The platform hangs from six rods of a three-arm picking robot and carries the gripper. It is thrown about at up to 5 g, so every gram counts. The datum is its centre, in the plane of the balls, with u outward toward each arm (120° apart) and v across.

- Six ball studs, with ball centres at u = 50, v = ±56. They point outward along v. Each seats on a 12 mm collar, 15 mm from the ball's centre, with an M6 thread 12 long.
- Gripper, below: six M4 screws on a 26 mm circle, one toward each arm, and a 15 mm centre passage.
- Gripper hoses: six holes of 4.5 mm, at u = 38, v = ±33.
- Payload: 15 kg at 1 g, its centre 100 mm below.
- Hosed down. 200 a year.

Low mass and 200 pieces a year lead to 6061 plate, milled on both faces.

The studs set the thickness. A 12 mm collar needs a face at least as wide, so the plate is 13 mm thick and its stud faces lie at v = ±41. The M6 threads are 14 mm deep and opened up for the first 2.5 mm, so the stud's thread run-out doesn't keep its collar off the face.

Between the studs little metal is needed. A conical dish, 75 mm wide and 11.5 mm deep, leaves a 1.5 mm floor. Below it a 62 mm boss, 4 mm high, makes the gripper's flange 5.5 mm thick, enough for M4 threads. Three curved windows lighten this flange and leave three spokes, each 8 mm wide, to its middle. Between each pair of studs the outer edge is set back by 5.5 mm.

CAD program (CadQuery, mm):

```python
"""Platform. z = 0 is the plane of the balls."""

from math import asin, atan2, cos, degrees, hypot, radians, sin, sqrt, tan
import cadquery as cq

LEG_ANGLES = (90, 210, 330)
PLATFORM_R = 50
BAR = 13
BAR_L = 82
BAR_CHAMFER = 3
STUD_THREAD, STUD_L, STUD_RUNOUT = 6, 12, 2
PLATFORM_WAIST, PLATFORM_LUG_V, PLATFORM_FILLET = 5.5, 21, 22
DISH_D, DISH_DEPTH, SPOKE_W, KIDNEY_R, KIDNEY_W = 75, 11.5, 8, 21, 8
TOOL_BOSS_D, TOOL_BOSS_H, TOOL_BORE, TOOL_PCD, TOOL_HOLES = 62, 4, 15, 26, 6  # underside
HOSE_HOLE_D, HOSE_HOLES_AT = 4.5, (38, 33)
LEAD_IN = 0.5
PITCH = {3: 0.5, 4: 0.7, 5: 0.8, 6: 1, 10: 1.5, 16: 2}
CLEARANCE = {3: 3.4, 4: 4.5, 5: 5.5, 6: 6.6}


def pairs(*places):
    """Each place and its mirror image across the x axis."""
    return [(x, side * y) for x, y in places for side in (1, -1)]


def polar(r, angle):
    return r * cos(radians(angle)), r * sin(radians(angle))


def blind_hole(d, depth):
    return cq.Workplane("XY").circle(d / 2).extrude(-depth)


def tapped_hole(d, depth):
    """A blind thread, with its core drilled two pitches deeper."""
    return blind_hole(d, depth).union(blind_hole(d - PITCH[d], depth + 2 * PITCH[d]))


def stud_hole():
    """The M6 seat of a ball stud, opened up for the thread's run-out."""
    return tapped_hole(STUD_THREAD, STUD_L + 2).union(blind_hole(CLEARANCE[STUD_THREAD], STUD_RUNOUT + 0.5))


def in_legs(u, v):
    """That place in each of the three legs."""
    return [polar(hypot(u, v), leg + degrees(atan2(v, u))) for leg in LEG_ANGLES]


def platform_outline():
    """The corners of the platform as (x, y, fillet radius)."""
    side, half = PLATFORM_R + BAR / 2, BAR_L / 2
    waist = side - PLATFORM_WAIST
    lobe = [(side, -half, 1), (side, -PLATFORM_LUG_V - 4, 6), (waist, -PLATFORM_LUG_V + 4, 8), (waist, PLATFORM_LUG_V - 4, 8), (side, PLATFORM_LUG_V + 4, 6), (side, half, 1),
            (half * tan(radians(30)), half, PLATFORM_FILLET)]
    return [(*in_legs(u, v)[k], radius) for k in range(3) for u, v, radius in lobe]


def kidneys():
    """The windows between the three spokes that carry the tool flange."""
    span = 60 - degrees(asin((SPOKE_W + KIDNEY_W) / 2 / KIDNEY_R))
    inner, outer = KIDNEY_R - KIDNEY_W / 2, KIDNEY_R + KIDNEY_W / 2
    tip_r = hypot(KIDNEY_R, KIDNEY_W / 2)
    tip = span + degrees(atan2(KIDNEY_W / 2, KIDNEY_R))
    windows = cq.Workplane("XY").workplane(offset=-BAR)
    for leg in LEG_ANGLES:
        windows = (
            windows.moveTo(*polar(outer, leg - span))
            .threePointArc(polar(outer, leg), polar(outer, leg + span))
            .threePointArc(polar(tip_r, leg + tip), polar(inner, leg + span))
            .threePointArc(polar(inner, leg), polar(inner, leg - span))
            .threePointArc(polar(tip_r, leg - tip), polar(outer, leg - span))
            .close()
        )
    return windows.extrude(2 * BAR)


def platform_stud_seats():
    return [
        cq.Location((0, 0, 0), (0, 0, 1), leg) * cq.Location((PLATFORM_R, side * BAR_L / 2, 0), (1, 0, 0), -side * 90)
        for leg in LEG_ANGLES for side in (1, -1)
    ]


top, side = BAR / 2, PLATFORM_R + BAR / 2
corners = platform_outline()
platform = cq.Workplane("XY").workplane(offset=-top).polyline([(x, y) for x, y, _ in corners]).close().extrude(BAR)
for x, y, radius in corners:
    platform = platform.edges(cq.selectors.NearestToPointSelector((x, y, 0))).fillet(radius)

boss = cq.Workplane("XY").workplane(offset=-top).circle(TOOL_BOSS_D / 2).extrude(-TOOL_BOSS_H)
platform = platform.union(boss).faces("<Z").edges().chamfer(LEAD_IN)

dish = cq.Solid.makeCone(DISH_D / 2 - DISH_DEPTH, DISH_D / 2, DISH_DEPTH, pnt=cq.Vector(0, 0, top - DISH_DEPTH))
platform = platform.cut(cq.Workplane(obj=dish))

bar_edge = (
    cq.Workplane("XY")
    .box(BAR_CHAMFER * sqrt(2), BAR_L + 2, BAR_CHAMFER * sqrt(2))
    .rotate((0, 0, 0), (0, 1, 0), 45)
    .translate((side, 0, top))
)
for leg in LEG_ANGLES:
    platform = platform.cut(bar_edge.rotate((0, 0, 0), (0, 0, 1), leg))

through = cq.Workplane("XY").workplane(offset=-BAR)
platform = (
    platform.cut(through.circle(TOOL_BORE / 2).extrude(2 * BAR))
    .cut(kidneys())
    # M4, for the gripper
    .cut(through.polarArray(TOOL_PCD / 2, LEG_ANGLES[0], 360, TOOL_HOLES).circle(4 / 2).extrude(2 * BAR))
    .cut(
        through.pushPoints([at for u, v in pairs(HOSE_HOLES_AT) for at in in_legs(u, v)])
        .circle(HOSE_HOLE_D / 2)
        .extrude(2 * BAR)
    )
)

stud = stud_hole().val()
for seat in platform_stud_seats():
    platform = platform.cut(cq.Workplane(obj=stud.moved(seat)))

result = platform
```
